A vacuum gripper hangs below a robot's wrist, so that the wrist clears neighbouring cartons. Design the piece between them. It joins two seats 214 mm apart on one axis.

- Upper seat, in an adapter: recess 36 mm in diameter, 3 deep. Lower seat, in the gripper's plate: the same.
- Each seat has four M5 screws on a 20 mm circle, at 0, 90, 180 and 270°. They enter this piece by up to 13 mm.
- Each also has a radial slot for a 4 mm dowel, 13 mm from the axis at 45°, seen in this piece's own frame. The gripper must not slip round.
- A 22 mm air conduit is strapped alongside.
- Load: gripper and carton, 20 kg together. A brake stop bends the upper end by about 120 N m.
- 400 a year; splashes possible.

A solid 36 mm bar of 6061-T6 fits both recesses directly and weighs only 0.6 kg. A tube thin enough to save much weight would need plugs in its ends to take the screws.

At 120 N m the stress is below 30 MPa, even where the threads are cut. If the joint tips about the bar's edge, the most loaded M5 sees 120,000 × 28 / 1,496 = 2.2 kN, which an M5 can hold by preload.

The piece is turned from 40 mm bar, since a drawn 36 mm bar may be 0.1 mm under size and leave nothing to cut for the pilots. Along its length it is a plain 36 mm, which suits the conduit's straps. Only 4 mm at each end is turned further, to 35.96 mm, as a pilot with a chamfer. Each end has four M5 threads 14 mm deep and a 4 mm dowel hole 5.5 mm deep. The pilots centre the gripper, while the dowels stop it turning. Anodising protects the surface.

CAD program (FreeCAD, mm):

```python
"""Stem."""

import math

import FreeCAD as App
import Part
from FreeCAD import Vector

SLIP = 0.04  # clearance of a pilot, on the diameter
LEAD_IN = 0.5  # chamfer of bores and spigots
PITCH = {3: 0.5, 4: 0.7, 5: 0.8, 6: 1, 8: 1.25, 10: 1.5, 12: 1.75}
TAP_DRILL = {3: 2.5, 4: 3.3, 5: 4.2, 6: 5, 8: 6.8, 10: 8.5, 12: 10.2}


class STEM:
    d = 36
    long = 214
    circle = 20
    m = 5
    count = 4
    deep = 14
    pin = 4
    pin_circle = 26
    pin_deep = 5.5


def corners(points):
    """A closed outline. A third number chamfers that corner."""
    out = []
    for k, p in enumerate(points):
        if len(p) == 3:
            for q in (points[k - 1], points[(k + 1) % len(points)]):
                t = p[2] / math.dist(p[:2], q[:2])
                out.append((p[0] + (q[0] - p[0]) * t, p[1] + (q[1] - p[1]) * t))
        else:
            out.append(p)
    return out


def section(points):
    """The half section (r, z) of a round piece."""
    loop = [Vector(r, 0, z) for r, z in corners(points)]
    return Part.Face(Part.makePolygon(loop + loop[:1]))


def circle(d, count, start=0.0):
    """The places (x, y) of a bolt circle."""
    return [(d / 2 * math.cos(a), d / 2 * math.sin(a)) for a in (math.radians(start + 360 * k / count) for k in range(count))]


def facing(places, z, way=1):
    """Places on a level face, each with the direction into the metal."""
    return [(Vector(x, y, z), Vector(0, 0, -way)) for x, y in places]


def drill(shape, places, d, depth):
    return shape.cut([Part.makeCylinder(d / 2, depth, point, into) for point, into in places])


def tap_drill_depth(m, depth):
    return depth + 3 * PITCH[m]


def tap_blind(shape, places, m, depth):
    shape = drill(shape, places, m, depth)
    return drill(shape, places, TAP_DRILL[m], tap_drill_depth(m, depth))


def stem_screw_places():
    return circle(STEM.circle, STEM.count)


def stem_pin_places():
    return circle(STEM.pin_circle, 1, 45)


def stem_outline():
    r = (STEM.d - SLIP) / 2
    return [(0, 0), (r, 0, LEAD_IN), (r, 4), (STEM.d / 2, 4), (STEM.d / 2, STEM.long - 4), (r, STEM.long - 4), (r, STEM.long, LEAD_IN), (0, STEM.long)]


stem = section(stem_outline()).revolve(Vector(0, 0, 0), Vector(0, 0, 1), 360)
stem = tap_blind(stem, facing(stem_screw_places(), 0, -1) + facing(stem_screw_places(), STEM.long), STEM.m, STEM.deep)
stem = drill(stem, facing(stem_pin_places(), 0, -1) + facing(stem_pin_places(), STEM.long), STEM.pin, STEM.pin_deep)

result = stem
Part.show(result)
```
